Full cassettes stand on one another, and a pin in each side plate's top edge keeps the upper one from shifting.
- Own plate: aluminium, with a reamed hole 5.00 across and 8 deep; the pin must stay in for good.
- Cassette above: a socket with a round root of 2.75 radius, 10 deep, with a 1.5 mm chamfer at 45° round its mouth.
- It should find its socket when the upper cassette comes down 2 mm off line.
- Side play once seated: 0.2 to 0.5 mm.
- The plate edges carry the weight; the pin takes only sideways pushes.
- Washed in deionised water at 60 °C, without grease.
- 1,000 a year.

A plain turned pin is enough, since it carries no weight. I make it from 304, which the wash does not attack, and passivate it.

Its diameter is 5.016, so it presses into the 5.00 hole with 0.016 mm of interference and needs no thread or glue. In the socket the same diameter leaves just under 0.25 mm of play.

The pin is 13 long. Pressed down to the floor of its hole it stands 5 proud, half the socket's depth, so it can never lift the cassette above off its plate edges.

Both ends have a 0.6 mm chamfer. One starts the pin squarely in its hole. The other adds to the socket's 1.5 chamfer and the side play, so the pin is caught from about 2.3 mm off line.

The model, in FreeCAD:

```python
"""Stacking pin."""

import FreeCAD as App
import Part
from FreeCAD import Vector

PIN_D, PIN_PROUD, PIN_CHAMFER = 5, 5, 0.6
PIN_SUNK = 8
PIN_PRESS = 0.016

pin = Part.makeCylinder((PIN_D + PIN_PRESS) / 2, PIN_SUNK + PIN_PROUD)
rims = [e for e in pin.Edges if isinstance(e.Curve, Part.Circle)]
pin = pin.makeChamfer(PIN_CHAMFER, rims)

result = pin
Part.show(result)
```
